The crank side of a sausage stuffer's frame needs an upright that ties the gear housing at the top to the meat cylinder's pins below. Positions are (rearward from the middle, height above the base), in mm.

- Base: two M8 bolts, 14 mm outside the inner face, 37 mm to front and rear.
- Cylinder pins: M10 screws at (0, 140.5) and (0, 268.5). A 7 mm stop pin is stud-welded to the inner face at (40, 139.8). The model still lacks this pin.
- Gear housing: M8 bolts at (−10, 379.5) and (−10, 461.5), within 0.2 mm either way.
- Covers, 100 mm deep, top at 480: M4 screws at (±39, 382.5) and (±39, 463.5).
- Two 16 mm shafts pass at (22.6, 429.5) and (4.2, 404.2). Round the second, a 30 mm washer pushes outward with 250 N.
- The lower pin pulls down with 1.7 kN against the housing bolts.
- Hands touch the outside, and it gets washed.
- Yearly need: 3,000.

The load is almost a straight pull, so sheet is enough: 304, 2 mm thick, laser cut and bent. At a shaft hole the web keeps 81 mm of width and the flanges add 48 mm², about 210 mm² in all, so 1.7 kN gives 8 MPa. Stiffness matters more. Both long edges therefore turn outward to 14 mm, which leaves the inner face flat for housing and covers.

The foot also turns outward, to 28 mm, with the base bolts in its middle. The edge flanges start 7 mm up, and 2.5 mm relief slots keep their bends from running into the foot's.

The housing bolts get 8.3 mm holes, which allow 0.15 mm of shift each way. The others are standard clearance holes: 9 mm for M8, 10.5 mm for M10, 4.5 mm for M4. The shafts pass through 19 mm holes and touch nothing.

The flanges and the foot point their cut edges at the user's hands, and the laser leaves these edges square, sharp enough to cut a hand that wipes them. Before bending, the blank's outline is therefore deburred and rounded to about 0.5 mm on both faces, which leaves 1 mm of flat between the roundings. The model keeps plain edges, so a note in the program calls for this, and the blank's drawing must repeat it.

The part in OpenSCAD (millimetres):

```openscad
// Right plate.

$fn = 96;
eps = 0.01;

FOOT_H = 20;
BASE_T = 1.5;
DECK_Z = FOOT_H + BASE_T;
BASE_BOLT_X = 84;
BASE_BOLT_Y = 37;
// between the plates, front to back, above the deck
FRAME_W = 140;
FRAME_D = 100;
FRAME_H = 480;
PLATE_T = 2;
PLATE_H = FRAME_H - 1;
FLANGE = 14;
FLANGE_Z = 7;
FLANGE_R = 4;
TOE = 28;
TOE_R = 6;
RELIEF = 2.5;
SCREW_Y = 39;
SCREW_ZS = [404, 485];
SHAFT_HOLE = 19;
M4_CLEAR = 4.5;
M8_CLEAR = 9;
M10_CLEAR = 10.5;
PIN_Z = 162;
PIN_PITCH = 128;
SEAT_Z = 442;
SEAT_BOLT_Y = -10;
SEAT_BOLT_DZ = 41;
SEAT_HOLE = 8.3;  // close on the M8 bolts, which aim the rack at the cylinder
RACK_D = 22;
RACK_MODULE = 2;
SHIFT = 0.3;
PINION_TEETH = 13;
GEAR_MODULE = 1.25;
GEAR_TEETH = 38;
SLOW_TEETH = 12;
PITCH_LINE = RACK_D / 2 - RACK_MODULE;
CENTRES = GEAR_MODULE * (GEAR_TEETH + SLOW_TEETH) / 2;
SLOW_ANGLE = 54;
FAST_Y = PITCH_LINE + RACK_MODULE * (PINION_TEETH / 2 + SHIFT);
FAST_Z = SEAT_Z + 9;
SLOW_Y = FAST_Y - CENTRES * cos(SLOW_ANGLE);
SLOW_Z = FAST_Z - CENTRES * sin(SLOW_ANGLE);
SIDES = [-1, 1];

// [y, height above the deck, diameter] of the holes in a side plate's web
function plate_holes(crank_side) = concat(
    [for (s = SIDES, z = SCREW_ZS) [s * SCREW_Y, z, M4_CLEAR]],
    [for (s = SIDES) [SEAT_BOLT_Y, SEAT_Z + s * SEAT_BOLT_DZ, SEAT_HOLE]],
    [for (z = [PIN_Z, PIN_Z + PIN_PITCH]) [0, z, M10_CLEAR]],
    crank_side ? [[FAST_Y, FAST_Z, SHAFT_HOLE], [SLOW_Y, SLOW_Z, SHAFT_HOLE]] : []
);

crank_side = true;

// Edges are modelled plain; before bending, the blank's outline is deburred and rounded to about 0.5 on both faces

// web and edge flanges; the inside radius of each bend is one thickness
web_h = PLATE_H - FLANGE_Z;

// plan of the web, rounded at its two bends
module web_outline(width, r) {
    hull() {
        for (s = SIDES)
            translate([r, s * (width / 2 - r)])
                circle(r);
        translate([r, -width / 2])
            square([FLANGE + 1 - r, width]);
    }
}

module web() {
    translate([0, 0, FLANGE_Z])
        intersection() {
            translate([0, 0, -1])
                linear_extrude(web_h + 2)
                    difference() {
                        web_outline(FRAME_D, 2 * PLATE_T);
                        translate([PLATE_T, 0])
                            web_outline(FRAME_D - 2 * PLATE_T, PLATE_T);
                    }
            // side view, with the flanges' top corners rounded
            rotate([90, 0, 0])
                linear_extrude(FRAME_D + 2, center = true)
                    hull() {
                        translate([-1, 0])
                            square([FLANGE + 1, web_h - FLANGE_R]);
                        translate([-1, 0])
                            square([FLANGE + 1 - FLANGE_R, web_h]);
                        translate([FLANGE - FLANGE_R, web_h - FLANGE_R])
                            circle(FLANGE_R);
                    }
        }
}

// toe

// side view of the toe, rounded at its bend
module toe_outline(height, r) {
    polygon(concat(
        [for (a = [180 : 360 / $fn : 270]) [r + r * cos(a), r + r * sin(a)]],
        [[TOE + 1, 0], [TOE + 1, height], [0, height]]
    ));
}

module toe() {
    intersection() {
        rotate([90, 0, 0])
            linear_extrude(FRAME_D + 2, center = true)
                difference() {
                    toe_outline(FLANGE_Z + eps, 2 * PLATE_T);
                    translate([PLATE_T, PLATE_T])
                        toe_outline(FLANGE_Z, PLATE_T);
                }
        // plan, with the front corners rounded
        translate([0, 0, -1])
            linear_extrude(FLANGE_Z + 2)
                hull() {
                    translate([-1, -FRAME_D / 2])
                        square([1, FRAME_D]);
                    for (s = SIDES)
                        translate([TOE - TOE_R, s * (FRAME_D / 2 - TOE_R)])
                            circle(TOE_R);
                }
    }
}

// bend reliefs and holes

// extrudes a (y, z) drawing through the web
module through_web() {
    translate([-eps, 0, 0])
        rotate([90, 0, 90])
            linear_extrude(2 * PLATE_T + eps)
                children();
}

// slots under the flanges, open at the top of the toe
module reliefs() {
    reach = 2 * PLATE_T + RELIEF / 2;
    through_web()
        for (s = SIDES)
            translate([s * FRAME_D / 2, FLANGE_Z - RELIEF / 2]) {
                hull()
                    for (e = SIDES)
                        translate([e * reach, 0])
                            circle(RELIEF / 2);
                translate([-reach, 0])
                    square([2 * reach, RELIEF / 2 + 2 * eps]);
            }
}

module holes() {
    through_web()
        for (h = plate_holes(crank_side))
            translate([h[0], h[1] - DECK_Z])
                circle(d = h[2]);
}

module base_holes() {
    for (s = SIDES)
        translate([BASE_BOLT_X - FRAME_W / 2, s * BASE_BOLT_Y, -eps])
            cylinder(d = M8_CLEAR, h = PLATE_T + 2 * eps);
}

difference() {
    union() {
        web();
        difference() {
            toe();
            reliefs();
        }
    }
    holes();
    base_holes();
}
```
